- Ties a robot finger's 0.8 mm braided cord to the piston rod that pulls it. The cord is knotted by hand and must be easy to retie.
- Datum: the rod's tip, on the rod's axis. The cord arrives on this axis from the front.
- The rod has an M4 thread 8 mm long, which also takes a lock nut 2 mm thick.
- With the rod out, a fixed screw head stands 11.5 mm in front of the tip.
- With the rod drawn in by 35 mm, the space from 3 mm behind the tip narrows to 9 mm in diameter, and from 7 mm behind it to 7 mm.
- Pull: 39 N at most, many thousands of times.
- Workshop volume: 120 a year. Dry indoor use.

Cord fails at sharp bends and slipping knots, so the shape follows the knot. The cord enters a 1.2 mm bore in the nose, comes out through a 2 mm cross hole, and is hitched round a 4 mm neck before its stopper knot. The hitch takes much of the pull, and the neck lies open for retying. The 5 mm nose and the 7 mm body on either side keep the turns in place.

The loaded cord bends over three edges: where the bore meets the cross hole, and at the cross hole's rim on both sides of the neck, as the hitch crosses both. Left sharp, they would cut it in time, so all three are rounded to a radius of 0.3 mm and polished.

The neck is weakest at the cross hole, where about 4.5 mm² is left once both rims are rounded: 39 N gives 9 MPa.

The piece is 13.5 mm long. It reaches 9.5 mm in front of the rod's tip, so 2 mm stays free with the rod out. Behind, it takes 4 mm of the M4 thread and leaves room for the lock nut. The 7 mm body and the nut, 8.1 mm across corners, also enter the 9 mm space freely, and the nut ends 6 mm behind the tip, 1 mm before the space narrows to 7 mm.

Stainless 303 turns well and doesn't rust under handling. It is turned from both ends, and the cross hole is drilled in a jig. A small burr rounds the hole's two rims. Abrasive cord, drawn through the bore and out of the cross hole, rounds the edge inside and polishes all three.

CAD program (build123d, mm):

```python
"""Rod end. The tendon goes in at its nose, comes out through the neck, and is hitched round the neck and stopped with a knot.

x = 0 is the nose's front face, 9.5 mm in front of the rod's tip; x runs back along the rod's axis."""

import math
from collections import namedtuple
from build123d import *

def on(place, x=0, y=0, z=0):
    return (place * Pos(x, y, z)).position


def way(place, x=0, y=0, z=0):
    return on(place, x, y, z) - place.position


ADJUSTER_BORE = 1.2
ROD_END_D = 7
ROD_END_BODY = 7
ROD_END_NECK = 3
ROD_END_NOSE = 3.5
ROD_END_NECK_D, ROD_END_NOSE_D, ROD_THREAD, TAIL_HOLE = 4, 5, 4, 2
TENDON_EDGE_R = 0.3  # polished edges over which the loaded tendon bends
ROD_END_LENGTH = ROD_END_NOSE + ROD_END_NECK + ROD_END_BODY
ROD_D = 4
PITCH = {2: 0.4, 2.5: 0.45, 3: 0.5, 4: 0.7, 5: 0.8, 6: 1, 8: 1}
TAP_DRILL = {2: 1.6, 2.5: 2.05, 3: 2.5, 4: 3.3, 5: 4.2, 6: 5, 8: 7}
DRILL_POINT = 118
UP = (Align.CENTER, Align.CENTER, Align.MIN)
Bore = namedtuple("Bore", "at along d depth kind", defaults=["drill"])  # kind: drill, point (its cone is drawn), flat, ream, tap (blind) or tap through


def around(angle):
    """About the x axis: z then points outward at that angle."""
    return Rot(-angle, 0, 0)


def pilot_depth(bore):
    """A blind thread's drill goes two pitches deeper than its tap."""
    return bore.depth + (2 * PITCH[bore.d] if bore.kind == "tap" else 0)


def drill(bores):
    for bore in bores:
        with Locations(Plane(bore.at, z_dir=bore.along).location):
            Cylinder(bore.d / 2, bore.depth, align=UP, mode=Mode.SUBTRACT)
            if bore.kind == "tap":
                Cylinder(TAP_DRILL[bore.d] / 2, pilot_depth(bore), align=UP, mode=Mode.SUBTRACT)
            if bore.kind == "point":
                with Locations((0, 0, bore.depth)):
                    Cone(bore.d / 2, 0, bore.d / 2 / math.tan(math.radians(DRILL_POINT / 2)), align=UP, mode=Mode.SUBTRACT)


def radial_bore(angle, x, radius, d, depth, kind="drill", y=0):
    return Bore(on(around(angle), x, y, radius), way(around(angle), z=-1), d, depth, kind)


def axial_bore(angle, x, radius, d, depth, kind="drill", toward=1):
    return Bore(on(around(angle), x, 0, radius), Vector(toward, 0, 0), d, depth, kind)


def turned(*profile):
    """Half section about the x axis, from (x, diameter) points."""
    with BuildSketch() as half:
        Polygon(*[(x, d / 2) for x, d in profile], align=None)
    return half.sketch


TAIL_X = ROD_END_NOSE + ROD_END_NECK / 2
ROD_END_THREAD = axial_bore(0, ROD_END_LENGTH, 0, ROD_D, ROD_THREAD + 0.5, "tap", -1)
ROD_END_CROSS = radial_bore(180, TAIL_X, ROD_END_NOSE_D / 2, TAIL_HOLE, ROD_END_NOSE_D)  # starts and ends clear of the neck, with its seam away from the bore, so that its edges can be rounded

body, c = ROD_END_NOSE + ROD_END_NECK, 0.3
with BuildPart() as end:
    revolve(turned((0, 0), (0, ROD_END_NOSE_D - 2 * c), (c, ROD_END_NOSE_D), (ROD_END_NOSE, ROD_END_NOSE_D), (ROD_END_NOSE, ROD_END_NECK_D), (body, ROD_END_NECK_D),
                   (body, ROD_END_D), (ROD_END_LENGTH - c, ROD_END_D), (ROD_END_LENGTH, ROD_END_D - 2 * c), (ROD_END_LENGTH, 0)), Axis.X)
    drill([axial_bore(0, 0, 0, ADJUSTER_BORE, TAIL_X), ROD_END_THREAD, ROD_END_CROSS])
    fillet(end.edges().filter_by(GeomType.BSPLINE), TENDON_EDGE_R)  # the cross hole's two rims, and where the bore meets it

result = end.part
```
